The tray is the base of a 1U rack UPS and carries all its contents. Datum for x, y, z in mm: centre line, rear face, underside.

- 13.6 kg in all, resting on rail ledges 2 thick that reach 9 under each side of the 438 wide case.
- Cover sides stand 436 apart; the front ends at y 519.
- Rear panel, y 0 to 1: M3 threads at x -203.3, -28.7, 203.3, z 6.2. Its outlet cutouts start at z 5.35, and the outlets' lower barbs hook behind panel and tray, 2 thick together, down to z 4.05. From x -154 to -33 a tongue of the panel reaches down to z 0; behind it stands a fan, x -86.8 to -46.8, from z 1.5 up.
- Sides: M4 threads at y 205 to 485, pitch 70, z 18.
- A wall is welded across at y 150, and the front panel at y 518 to 519. Between them two rails, 41 high, are welded on lengthwise as walls of the battery bay, at x 4 to 5 and 204 to 205. The welding jig needs 3 mm pilot holes for them at x 12 and 197, y 185.5 and 485.5.
- M3 posts: x -166 at y 25.5, 129.5; x -107, 25, 111, 197 at y 49 and 143; x -192, -140, -13 at y 157; x -199, -132 at y 287; x -13 at y 305; x -192, -138, -64, -13 at y 401.
- M4 earth stud at x -124, y 23.
- Indoor air; 4,000 a year.

The load hangs between two ledges, so floor and sides are one folded sheet of 1 mm galvanised steel. Alone, the floor would sag about 14 mm under 133 N over 420 mm; the wall welded across it at y 150, the front panel and the bay's rails between them take up much of that bending, and the sheet can stay thin.

The edges step up 2.4 mm to clear the 2 mm ledges. The sides stand 435.6 mm apart outside, which leaves 0.2 mm to the cover on each side.

At the rear a lip stands against the panel. It stops at z 5.1, just under the outlet cutouts, and rises to z 11 round each screw to give the nut a seat. The outlets' barbs catch about 1 mm of its top edge, so it must not be lower. From x -154.2 to -33.5 it is left out, to make room for the fan.

A 1 mm sheet holds only two turns of an M3 thread, so all threads are on clinched nuts, standoffs and a stud, and the tray has plain holes for them. A turret punch makes these with few tools, and a press brake folds the lip, sides and steps.

CAD program (CadQuery, mm):

```python
"""Tray."""

import cadquery as cq

W = 438
T = 1
FRONT = 519  # face of the steel chassis
STEP_X, STEP, STEP_RUN = 203.8, 2.4, 4.7  # the raised edges lie on shelf rails
WALL_X, WALL_TOP = W / 2 - T - 0.2, 41
RELIEF = 1.5
SIDE_SCREWS = [(205 + 70 * i, 18) for i in range(5)]  # y, z; they also take the rail kit
TAB_Z = (7, 32.5)
NUT_HOLE = 4.2
NUT_EDGE = 4.8
M4_NUT_HOLE = 5.4
TONGUE = (-154, -33)
LIP = 5.1
LIP_SCREWS = [(-203.3, 6.2), (-28.7, 6.2), (203.3, 6.2)]
SLOT = (-166, 21.6)
TRAY_EARTH = (-124, 23)
PACK_X = 104.5
PACK_W = 197
PACK_PLAY = 0.5
RAIL_L, RAIL_X, RAIL_PILOTS = 367, PACK_W / 2 + 2 * PACK_PLAY, [(7, -150), (7, 150)]  # pilot holes for the welding jig
RAIL_Y = FRONT - RAIL_L / 2
POST = 6
MAINS_AT = (-70, 44, POST)
CHARGER_W = 42
MAINS_HOLES = [(u, v) for u in (5 - CHARGER_W, 95, 181, 267) for v in (5, 99)]
INVERTER_AT = (-204, 152, POST)
INVERTER_HOLES = [(12, 5), (64, 5), (191, 5), (5, 135), (72, 135), (191, 153)] + [(u, 249) for u in (12, 66, 140, 191)]
GUIDE_Y = 5.5
GUIDE_SCREWS = [(0, 20), (0, 124)]
REAR = "XZ"  # x, z, facing out of the rear


def shifted(origin, points):
    return [(origin[0] + a, origin[1] + b) for a, b in points]


BOARD_POSTS = shifted(MAINS_AT, MAINS_HOLES) + shifted(INVERTER_AT, INVERTER_HOLES)
GUIDE_POSTS = shifted((SLOT[0], GUIDE_Y), GUIDE_SCREWS)
RAILS = [(PACK_X - s * (RAIL_X - u), RAIL_Y + s * v) for s in (1, -1) for u, v in RAIL_PILOTS]


def span(x, y, z):
    """A box between two values on each axis."""
    return (
        cq.Workplane("XY")
        .box(abs(x[1] - x[0]), abs(y[1] - y[0]), abs(z[1] - z[0]))
        .translate((sum(x) / 2, sum(y) / 2, sum(z) / 2))
    )


def folded(plane, points, start, end, t=T):
    """Sheet bent along a middle line, from start to end along the plane's normal."""
    line = [cq.Vector(*p) for p in points]
    ways = [(b - a).normalized() for a, b in zip(line, line[1:])]
    turns = list(zip(ways[:1] + ways, ways + ways[-1:]))
    mitres = [cq.Vector(-(a + b).y, (a + b).x) * (t / 2 / (1 + a.dot(b))) for a, b in turns]
    outline = [p + m for p, m in zip(line, mitres)] + [p - m for p, m in zip(line, mitres)][::-1]
    section = cq.Sketch().polygon([(p.x, p.y) for p in outline + outline[:1]])
    for p, m, (a, b) in list(zip(line, mitres, turns))[1:-1]:
        inward = m if a.cross(b).z > 0 else m * -1
        for corner, radius in ((p + inward, t), (p - inward, 2 * t)):
            section = section.vertices(cq.NearestToPointSelector(corner.toTuple())).fillet(radius).reset()
    return cq.Workplane(plane).workplane(offset=start).placeSketch(section).extrude(end - start)


def pins(points, d):
    """Round cutters through the floor."""
    return cq.Workplane("XY").pushPoints(points).circle(d / 2).extrude(T)


half = [(STEP_X, T / 2), (STEP_X + STEP_RUN, STEP + T / 2), (WALL_X - T / 2, STEP + T / 2), (WALL_X - T / 2, WALL_TOP)]
lip = [(RELIEF + 3, T / 2), (1.5 * T, T / 2), (1.5 * T, LIP)]
left, middle, right = (x for x, _ in LIP_SCREWS)
gap = (TONGUE[0] - 0.2, middle - NUT_EDGE)  # in the lip, behind the rear panel's tongue

tray = folded(REAR, [(-x, z) for x, z in half[::-1]] + half, -FRONT, -6)
tray = tray.union(span((-STEP_X + 1.2, STEP_X - 1.2), (4.5, 6), (0, T)))
for ends in ((left - NUT_EDGE, gap[0]), (gap[1], right + NUT_EDGE)):
    tray = tray.union(folded("YZ", lip, *ends))
tray = tray.union(span((gap[0] + RELIEF, gap[1] - RELIEF), (T, 4.5), (0, T)))
for x, z in LIP_SCREWS:
    tray = tray.union(span((x - NUT_EDGE, x + NUT_EDGE), (T, 2 * T), (LIP, z + NUT_EDGE)))
tray = tray.cut(
    cq.Workplane(REAR, origin=(0, T, 0)).pushPoints(LIP_SCREWS).circle(NUT_HOLE / 2).extrude(-T)
)
for side in (-1, 1):
    # the rear panel bears here
    tray = tray.union(span((side * WALL_X, side * (WALL_X - T)), (T, 6), (TAB_Z[0], WALL_TOP)))
tray = tray.cut(
    cq.Workplane("YZ").pushPoints(SIDE_SCREWS).circle(M4_NUT_HOLE / 2).extrude(WALL_X + T, both=True)
)
tray = tray.cut(pins(BOARD_POSTS + GUIDE_POSTS, NUT_HOLE))
tray = tray.cut(pins([TRAY_EARTH], 4))
tray = tray.cut(pins(RAILS, 3))

result = tray
```
